This closes the back of a belly-worn drive pod and carries the drive. Datum: middle of the drive axis; x left, y back, z up.

- Front shell: rim at y 28.5 out to x ±64, then swept back 14°. Leave 0.9 mm for the gasket. M2.5 screws at (x, z) ±62.5, −17.5; ±59, 27; ±77, 40; ±91, 10. Its bosses end at y −5, 0, 17 and 29.
- Drive frame: back face at y 27, M2.5 nuts at x ±28, z ±18.5 and x ±58, z −5.2 and 15.
- Each arm, centred on x ±101, z 32 and rising 22° outward: two latch springs, 3 mm inside, seated at y 33.8, 17.3 either side of centre. Their buttons, with backs at y 31.6, end a 2.2 mm stroke on the same seats. Guide the belt's tongue from behind: 1.5 thick, back face at y 30.6. Hold a battery plug, 5.2 thick at y 29.9, by its neck: 8.2 wide, 2 long, 16.6 inboard.

With the legs straight down, the drive twists the pod by 12.7 N m about the vertical. IP54, 2,000 a year.

The shell has to close a swept rim, hold the frame and seat small loose parts, all in one piece. At 2,000 a year that is a PC-ABS moulding with a 1.8 mm wall.

Eight 8.4 mm pads reach forward to the frame's back. If the outer four screws take the whole twist, each carries 12.7 / 0.116 / 2 = 55 N, about 8 MPa under a 5 mm head outside its O-ring seat.

Towers run forward to the front shell's bosses. The screw wells go down inside them and leave 2 mm under each head, so one short screw length serves all eight. Every well has an O-ring seat.

A 1.1 mm lip stands inside the front shell's wall, 0.2 mm clear, and locates the two halves. Its outer face leans inward with the skin, by about 2°. An inner face that did the same would undercut the mould by nearly 0.1 mm over the lip's 2.4 mm height, so that face has at least 0.5° of draft the other way, which leaves the lip's tip 1 mm thick. In each arm, crossed ribs with a 2.5 mm pin seat each spring. A fork takes the plug's neck and so its push and pull. Ribs and towers have draft along y.

The model, in build123d:

```python
"""Rear shell."""

import math
from functools import cache
from build123d import *

POD_ROWS = [
    [(0, 8, -41), (0, -20, -39), (0, -27, -21), (0, -27, 0), (0, -25, 19), (0, -16, 37), (0, 6, 39)],
    [(24, 8, -41), (23, -20, -39), (24, -26, -21), (24, -27, 0), (23, -24, 19), (21, -15, 37), (21, 7, 39)],
    [(48, 8, -40), (44, -17, -37), (46, -24, -20), (47, -27, 0), (44, -23, 19), (40, -11, 38), (39, 9, 41)],
    [(66, 8, -31), (61, -14, -29), (62, -22, -17), (64, -25, 0), (59, -19, 19), (54, -6, 40), (53, 11, 43)],
    [(75, 10, -19), (73, -6, -18), (71, -16, -10), (72, -18, 2), (70, -14, 19), (65, -1, 41), (63, 14, 46)],
    [(77, 20, -9), (75, 10, -3), (75, 1, 4), (75, -8, 11), (75, -11, 22), (72, 2, 41), (70, 16, 48)],
    [(79, 27, -5), (77, 21, 7), (77, 10, 16), (79, -7, 20), (80, -5, 29), (77, 7, 43), (75, 19, 50)],
]
ARM_X, ARM_Z, ARM_RISE, ARM_END = 101, 32, 22, 20  # an arm has u along it and v across it, from between its buttons
ARM_SECTION = [(-27, 27), (-21, 19), (-10, 10), (0, 0), (10, 9), (21, 17), (26, 25)]  # v, depth behind the ridge
ARM_ROWS = [(-8, -1, 1), (6, 7, 0.9), (20, 14, 0.8), (34, 21, 0.7)]  # u, y of the ridge, share of the depth
SKIN_REAR, SKIN_DRAFT = 54, 2
WALL = 1.8
SEAM_Y, SEAM_KNEE, SEAM_SWEEP, SEAM_RADIUS = 28.5, 64, 14, 40
SEAM_GAP = 0.9
SHELL_SCREWS = [(62.5, -17.5, -5), (59, 27, 0), (77, 40, 17), (91, 10, 29)]  # x, z, y of the boss's end
SCREW_RING_SEAT = (4, 0.48)
BUTTON_V = 17.3
LATCH_Y = 29
PAWL_T = 2.6
BUTTON_TRAVEL = 2.2
TONGUE_T = 1.5
TONGUE_NOSE = -9
TONGUE_Y = LATCH_Y + 0.1 + TONGUE_T / 2
GUIDE_V = 6.8
CONNECTOR_H = 5.2
MATED = 5.1
SHROUD_FLOOR = 1.5
NECK_W = 8.2
PLUG_NECK_L = 2
FRAME_T = 1.5
FRAME_Y = 25.5
FRAME_NUTS = [(side * x, z) for x, z in ((28, -18.5), (28, 18.5), (58, -5.2), (58, 15)) for side in (1, -1)]


def tan(angle):
    return math.tan(math.radians(angle))


def oblong(width, height, radius=0, x=0, y=0):
    return [(x + a * width / 2, y + b * height / 2, radius) for a, b in ((-1, -1), (1, -1), (1, 1), (-1, 1))]


def span(x0, x1, y0, y1, radius=0):
    return oblong(abs(x1 - x0), abs(y1 - y0), radius, (x0 + x1) / 2, (y0 + y1) / 2)


def legs(corners):
    """Each corner, its radius, and the directions to the corners before and after it."""
    points = [Vector(c[0], c[1]) for c in corners]
    return [(p, c[2] if len(c) > 2 else 0, (points[k - 1] - p).normalized(), (points[(k + 1) % len(points)] - p).normalized()) for k, (p, c) in enumerate(zip(points, corners))]


def outline(corners):
    """The face inside straight edges with rounded corners."""
    edges, ends = [], []
    for p, radius, back, on in legs(corners):
        half = math.radians(back.get_angle(on)) / 2
        ends.append([p + way * (radius / math.tan(half)) for way in (back, on)])
        if radius:
            edges.append(Edge.make_three_point_arc(ends[-1][0], p + (back + on).normalized() * (radius / math.sin(half) - radius), ends[-1][1]))
    edges += [Edge.make_line(a[1], b[0]) for a, b in zip(ends, ends[1:] + ends[:1]) if (a[1] - b[0]).length > 1e-6]
    face = Face(Wire(edges))
    return face if face.normal_at().Z > 0 else -face


def prism(corners, z0, z1, draft=0, plane=Plane.XY):
    """An outline at z0, drawn to z1 and narrowing by its draft."""
    face, way = Pos(0, 0, z0) * outline(corners), (0, 0, z1 - z0)
    return plane.location * (Solid.extrude_taper(face if z1 > z0 else -face, way, draft) if draft else Solid.extrude(face, way))


def along_y(corners, y0, y1, draft=0, plane=Plane.XZ):
    return prism(corners, -y0, -y1, draft, plane)


def rod(d, start, way, length, draft=0):
    plane = Plane(start, z_dir=way)
    return Solid.make_cone(d / 2, d / 2 - length * tan(draft), length, plane) if draft else Solid.make_cylinder(d / 2, length, plane)


def post(d, x, z, y0, y1, draft=0, plane=Plane.XZ):
    return plane.location * rod(d, (x, z, -y0), (0, 0, y0 - y1), abs(y1 - y0), draft)


def both_sides(*shapes):
    return [*shapes, *(s.mirror(Plane.YZ) for s in shapes)]


ARM = Plane((ARM_X, 0, ARM_Z), x_dir=(1, 0, tan(ARM_RISE)), z_dir=(0, -1, 0))


@cache
def pod_net():
    """The skin's control points from arm to arm. Each row runs on to the rear with the draft."""
    rows = [[Vector(p) for p in row] for row in POD_ROWS]
    rows += [[ARM.from_local_coords((u, v, -ridge - depth * share)) for v, depth in ARM_SECTION] for u, ridge, share in ARM_ROWS]
    rows = [[Vector(-p.X, p.Y, p.Z) for p in row] for row in rows[:0:-1]] + rows
    net = []
    for before, row, after in zip(rows[:1] + rows, rows, rows[1:] + rows[-1:]):
        rims = [row[i] + (Vector(0, 1, 0) + (after[i] - before[i]).cross(Vector(0, way, 0)).normalized() * tan(SKIN_DRAFT)) * (SKIN_REAR - row[i].Y) for i, way in ((0, -1), (-1, 1))]
        net.append([tuple(p) for p in (rims[0], *row, rims[1])])
    return net


def blend(t, count):
    """Weights of a cubic B-spline that ends on its first and last control point."""
    k = max(min(int(t), count - 2), 0)
    f, w = t - k, [0] * (count + 2)
    w[k:k + 4] = (1 - f) ** 3 / 6, (3 * f ** 3 - 6 * f * f + 4) / 6, (-3 * f ** 3 + 3 * f * f + 3 * f + 1) / 6, f ** 3 / 6
    w[1], w[2], w[-2], w[-3] = w[1] + 2 * w[0], w[2] - w[0], w[-2] + 2 * w[-1], w[-3] - w[-1]
    return [(i, share) for i, share in enumerate(w[1:-1]) if share]


@cache
def pod_sections():
    """Points of the skin with their outward normals, section by section."""
    net = pod_net()

    def point(s, t):
        terms = [(a * b, net[i][j]) for i, a in blend(s, len(net)) for j, b in blend(t, len(net[0]))]
        return Vector(*(sum(w * p[c] for w, p in terms) for c in range(3)))

    def normal(s, t):
        return (point(s + 0.01, t) - point(s - 0.01, t)).cross(point(s, t + 0.01) - point(s, t - 0.01)).normalized()

    return [[(point(s / 2, t / 2), normal(s / 2, t / 2)) for t in range(2 * len(net[0]) - 1)] for s in range(2 * len(net) - 1)]


@cache
def pod(depth):
    """The solid inside the pod's skin, less so much all round; it runs on behind the seam."""
    rows = [[p - n * depth for p, n in row] for row in pod_sections()]
    for k, way in ((0, Vector(-ARM.x_dir.X, 0, ARM.x_dir.Z)), (-1, ARM.x_dir)):
        rows[k] = [p - way * (p - rows[k][0]).dot(way) for p in rows[k]]
    whole = Solid.make_loft([Wire([Edge.make_spline(row, parameters=list(range(len(row)))), Edge.make_line(row[-1], row[0])]) for row in rows])
    end = ARM.location * Pos(ARM_END - depth, 0, -45) * Rot(0, -1, 0) * prism(span(0, 40, -50, 50), -30, 60)
    return whole.cut(*both_sides(end)).solid()


def seam_layer(front, back):
    """All between two distances behind the seam of the pod's shells."""
    def line(by):
        knee, y = SEAM_KNEE - by * tan(SEAM_SWEEP / 2), SEAM_Y + by
        far, radius = y + (200 - knee) * tan(SEAM_SWEEP), max(SEAM_RADIUS - by, 0)
        return [(-200, far), (-knee, y, radius), (knee, y, radius), (200, far)]

    return prism(line(front) + line(back)[::-1], -120, 120)


PLUG_NECK_U = TONGUE_NOSE - MATED - SHROUD_FLOOR - PLUG_NECK_L / 2
HEAD_SEATS = [(side * x, y + 2, z) for x, z, y in SHELL_SCREWS for side in (1, -1)] + [(x, FRAME_Y + FRAME_T + 2, z) for x, z in FRAME_NUTS]


def screw_wells():
    """Wells in the rear shell for the heads of the shell and frame screws, and for their O-rings."""
    d, depth = SCREW_RING_SEAT
    return [post(5.4, x, z, y, 48, -0.5) + post(d, x, z, y, y - depth, 1) for x, y, z in HEAD_SEATS]


stop_y = LATCH_Y + PAWL_T + BUTTON_TRAVEL

def rib(length, width, u, v, y):
    return along_y(oblong(length, width, 0, u, v), 48, y, 0.5, ARM)

towers = [post(7.8, x, z, y, 48, -0.5) for x, z, y in SHELL_SCREWS]
spring_seats = [rib(16, 1.5, 0, v, stop_y) + rib(1.5, 6, 0, v, stop_y) + post(2.5, 0, v, stop_y - 3, 48, -0.5, ARM) for v in (BUTTON_V, -BUTTON_V)]
guides = [rib(23, 1.5, 5, v, TONGUE_Y + TONGUE_T / 2 + 0.15) for v in (GUIDE_V, -GUIDE_V)]
# The plug's neck floats in a fork, which takes its push and pull
prongs = [rib(PLUG_NECK_L - 0.1, 3, PLUG_NECK_U, side * (NECK_W + 3.2) / 2, TONGUE_Y - CONNECTOR_H / 2) for side in (1, -1)]
cradle = rib(PLUG_NECK_L - 0.1, NECK_W + 2, PLUG_NECK_U, 0, TONGUE_Y + CONNECTOR_H / 2).fuse(*prongs)
pads = [post(8.4, x, z, FRAME_Y + FRAME_T, 40, -1) for x, z in FRAME_NUTS]
pads += [along_y(span(x - 0.7, x + 0.7, z, math.copysign(35, z)), 40, FRAME_Y + FRAME_T + 0.2, 0.5) for x, z in FRAME_NUTS[:4]]
lip_root = (Pos(0, SEAM_Y + SEAM_GAP, 0) * Plane.XZ.location * outline(oblong(2 * SEAM_KNEE, 200)) & pod(WALL + 1.3)).face()

def lip(side):
    """The lip's upper or lower run. Its inner face opens toward the tip, by 0.5 degrees even where the run slopes, so that the core draws."""
    zone = seam_layer(-1.5, SEAM_GAP + 0.5) & along_y(span(6 - SEAM_KNEE, SEAM_KNEE - 6, 0, side * 100), 0, 60)
    core = Pos(0, 1, 0) * Solid.extrude(lip_root, (0, -5, side * 5 * tan(0.6)))
    return (pod(WALL + 0.2) & zone) - core

with BuildPart() as shell:
    add(pod(0) & seam_layer(SEAM_GAP, SEAM_GAP + WALL))
    add([feature - seam_layer(SEAM_GAP + WALL / 2, 60) for feature in both_sides(*towers, *spring_seats, *guides, cradle) + pads])
    add([lip(side) for side in (1, -1)])
    add(screw_wells(), mode=Mode.SUBTRACT)
    add([post(2.9, x, z, y - 3, y) for x, y, z in HEAD_SEATS], mode=Mode.SUBTRACT)

result = shell.part
```
